A magnetic gripper for sheet steel needs a replaceable pad that stops the sheet sliding under 49 N of shear, while taking only about 40 N of the 167 N of magnetic grip. Measured up from the sole, the steel poles end at 0.2 mm; the metal nose, 26 x 23 mm with its corners notched 9.3 mm from both centre lines, starts at 1 mm; slots 1.3 mm deep run along its two 26 mm sides from 4 to 7 mm; and a housing 30 mm square begins at 7 mm, with a 4.8 mm screw recess at each corner, 11.8 mm from both centre lines. The poles must reach the sheet: three of 2.5 x 23 mm at 0 and ±5.625 mm, and two of 1.5 x 18.5 mm at ±10.75 mm. It is changed by hand without tools, meets oil and steel dust at up to 80 °C, and 800 a year go into new units.

The sheet has to squeeze the pad by 0.2 mm before it lies on the poles, so the pad's walls are the spring. There are about 240 mm² of wall, 7 mm high, but 53 mm² of it lies under the screw recesses and bears little. In TPU of 70 Shore A, the rest takes 187 x 0.2/7 x 5.5 MPa = 29 N. At a friction of 0.8, 29 N gives 23 N of shear, and the poles add 0.2 x (167 - 29) = 28 N: 51 N in all, just over the 49 N needed, but only when cold. Once the pad takes less than 26 N the sheet slides, and at 80 °C TPU loses more than that tenth of its stiffness. So the pad must be moulded in 75 Shore A: at 7.1 MPa it takes 38 N cold, within the 40 N allowed, and holds 0.8 x 38 + 0.2 x (167 - 38) = 56 N. Whether that leaves 49 N at 80 °C has still to be measured.

All this is on dry sheet. Oil can bring the pad's friction down to 0.2 as well, and then the 167 N of grip holds only 33 N, 16 N short. Oiled sheet must be wiped dry, or moved so gently that the shear stays under 33 N.

- The rim seats on the housing. The 0.6 mm sole lies 0.4 mm clear of the nose, and still 0.2 mm when squeezed, so the load goes through the walls.
- Five windows, 0.6 mm wider than the poles, let them through.
- Two lips, 20 mm long, reach 1.2 mm into the slots. A 27 degree ramp eases them on and a square catch holds them.
- The corners fill the nose's notches and tie the ends of the lips. Cores of 2.5 mm keep them from being thick lumps.
- It is injection moulded with 0.5 degrees of draft and parted at the rim. The lips are soft enough to strip off the core.

CAD program (CadQuery, mm):

```python
"""Friction pad."""

import math
import cadquery as cq

PAD_H = 7
EDGE = 0.3  # broken edges and lead-ins
SCREW_AT = 11.8
SCREWS = [(i * SCREW_AT, j * SCREW_AT) for i, j in ((-1, -1), (1, -1), (1, 1), (-1, 1))]
FOOTPRINT = 23
INNER_T = 2.5
OUTER_T = 1.5  # it carries one magnet's flux, the inner ones two
POLE_GAP = (FOOTPRINT - 3 * INNER_T - 2 * OUTER_T) / 4
PITCH = INNER_T + POLE_GAP
INNER_POLES = [-PITCH, 0, PITCH]
OUTER_POLES = [side * (FOOTPRINT - OUTER_T) / 2 for side in (-1, 1)]
OUTER_STRIP_L = 18.5
STRIP_SHOULDER = 4  # of the poles; the slots for the lips begin level with it
NOSE_X = 26
NOSE_NOTCH = 9.3
NOSE_NOTCH_R = 2.1
COVER_SLOT_Z = STRIP_SHOULDER
PAD_W = 29
PAD_R = 0.8
DRAFT = 0.5
SOLE = 0.6
PAD_PLAY = 0.15  # a side
WINDOW_PLAY = 0.6
PAD_CORE = (2.5, 5)  # diameter, depth; keeps the corners as thin as the walls
LIP = (20, 1.2, 0.3)  # length from corner to corner, reach into the slot, height of its tip under a 27 degree ramp


def nose_outline(play=0):
    """Its corners are notched to let the screws pass."""
    x, y, n = NOSE_X / 2 + play, FOOTPRINT / 2 + play, NOSE_NOTCH + play
    corners = [
        (x, n), (n, n), (n, y),
        (-n, y), (-n, n), (-x, n),
        (-x, -n), (-n, -n), (-n, -y),
        (n, -y), (n, -n), (x, -n),
        (x, n),
    ]
    notches = cq.selectors.BoxSelector((-n - 1, -n - 1, -1), (n + 1, n + 1, 1))
    return cq.Sketch().polygon(corners).vertices(notches).fillet(NOSE_NOTCH_R - play)


lip_l, lip_reach, lip_tip = LIP
lean = (PAD_H - SOLE) * math.tan(math.radians(DRAFT))
floor, mouth = nose_outline(PAD_PLAY), nose_outline(PAD_PLAY + lean)
tip, wall = FOOTPRINT / 2 - lip_reach, FOOTPRINT / 2 + PAD_PLAY + lean

pad = (
    cq.Workplane("XY", origin=(0, 0, PAD_H))
    .placeSketch(cq.Sketch().rect(PAD_W, PAD_W).vertices().fillet(PAD_R))
    .extrude(-PAD_H, taper=DRAFT)
    .faces("<Z")
    .edges()
    .fillet(EDGE)
)

# Its corners fill the nose's notches, and tie the ends of the lips
pocket = (
    cq.Workplane("XY")
    .placeSketch(floor.moved(cq.Location((0, 0, SOLE))), mouth.moved(cq.Location((0, 0, PAD_H))))
    .loft(ruled=True)
)
cores = (
    cq.Workplane("XY", origin=(0, 0, PAD_H))
    .pushPoints(SCREWS)
    .circle(PAD_CORE[0] / 2)
    .extrude(-PAD_CORE[1], taper=2 * DRAFT)
)
pad = pad.cut(pocket).cut(cores)

# Windows through which the poles reach the sheet
for places, thickness, length in ((INNER_POLES, INNER_T, FOOTPRINT), (OUTER_POLES, OUTER_T, OUTER_STRIP_L)):
    windows = (
        cq.Workplane("XY")
        .pushPoints([(x, 0) for x in places])
        .rect(thickness + WINDOW_PLAY, length + 2 * PAD_PLAY)
        .extrude(SOLE)
    )
    pad = pad.cut(windows)

# Two lips, each with a ramp above and a square catch below
lip = (
    cq.Workplane("YZ")
    .polyline([(tip, COVER_SLOT_Z), (wall, COVER_SLOT_Z), (wall, PAD_H), (tip, COVER_SLOT_Z + lip_tip)])
    .close()
    .extrude(lip_l / 2, both=True)
)
pad = pad.union(lip).union(lip.mirror("XZ"))

result = pad
```
